A small tracked demolition machine carries each track frame on two steel stubs, 50 mm in diameter, which pass through the 8 mm side wall of its hull. Each stub needs a second hold on the inside of that wall. From the stub's axis, the wall is flat from 87 mm below, where the belly plate lies, to 60 mm above, where it bends into the deck; the next stub is 304 mm away, and hoses run 15 mm inside the wall. The whole machine may rest on one stub, with 12 kN acting 116 mm outside the wall. The hull gets wet and muddy, and 600 pieces are needed a year.

The load puts 12 kN × 0.116 m = 1.4 kN m on the stub. Held by the 8 mm wall alone, the stub would press on its inner face with 175 kN, and on its outer face with the load's own 12 kN more. A 12 mm pad behind the wall makes the grip 20 mm long and brings that down to 70 kN at the inner end and 82 kN at the outer.

The pad is laser-cut from S355, which welds well to hull and stub. Its 50.4 mm hole leaves 0.4 mm for the stub to pass through both plates.

It is 140 mm wide and 138 mm high, to spread the load over the wall. It reaches 58 mm up and 80 mm down, so it stops 2 mm short of the deck's bend and 7 mm above the belly. The hoses keep 3 mm of clearance.

The part in build123d (millimetres):

```python
"""Stub pad."""

import math
from build123d import *

EYE = "eye"
WELD_GAP = 0.4
STUB_SEAT = 50
STUB_PAD, STUB_PAD_T = (-70, 70, -80, 58, 12), 12
CUT = Mode.SUBTRACT


def polar(radius, angle, centre=(0, 0)):
    return centre[0] + radius * math.cos(math.radians(angle)), centre[1] + radius * math.sin(math.radians(angle))


def bearing(a, b):
    return math.degrees(math.atan2(b[1] - a[1], b[0] - a[0]))


def box_outline(x0, x1, y0, y1, radius=0):
    return [(x0, y0, radius), (x1, y0, radius), (x1, y1, radius), (x0, y1, radius)]


def outline(nodes):
    """The face inside a chain of straight lines and tangent arcs."""
    runs, arcs = [], []
    for a, b in zip(nodes, nodes[1:] + nodes[:1]):
        ra, rb = (n[2] if EYE in n else 0 for n in (a, b))
        way = bearing(a, b) + math.degrees(math.asin((ra - rb) / math.dist(a[:2], b[:2])))
        runs.append(way)
    for node, before, after in zip(nodes, runs[-1:] + runs, runs):
        radius, turn = node[2] if len(node) > 2 else 0, (after - before + 180) % 360 - 180
        if EYE in node:
            centre, turn, side = node, turn % 360, 90
        else:
            side = math.copysign(90, turn)
            centre = polar(radius / math.cos(math.radians(turn / 2)), before + turn / 2 + side, node)
        arcs.append([polar(radius, before + turn * k - side, centre) for k in (0, 0.5, 1)])
    edges = []
    for arc, following, way in zip(arcs, arcs[1:] + arcs[:1], runs):
        assert abs((bearing(arc[2], following[0]) - way + 180) % 360 - 180) < 1, f"no room for the radius at {arc[1]}"
        if math.dist(arc[0], arc[2]) > 1e-6:
            edges.append(Edge.make_three_point_arc(*arc))
        edges.append(Edge.make_line(arc[2], following[0]))
    return Face(Wire(edges))


def holes(diameter, points):
    """Round holes in the sketch that is open."""
    with Locations(*points):
        Circle(diameter / 2, mode=CUT)


nodes = box_outline(*STUB_PAD)
thickness = STUB_PAD_T
bores = [(STUB_SEAT + WELD_GAP, [(0, 0)])]
windows = ()

with BuildPart() as piece:
    with BuildSketch():
        add(outline(nodes))
        for diameter, places in bores:
            holes(diameter, places)
        for window in windows:
            add(outline(window), mode=CUT)
    extrude(amount=thickness)

result = piece.part
```
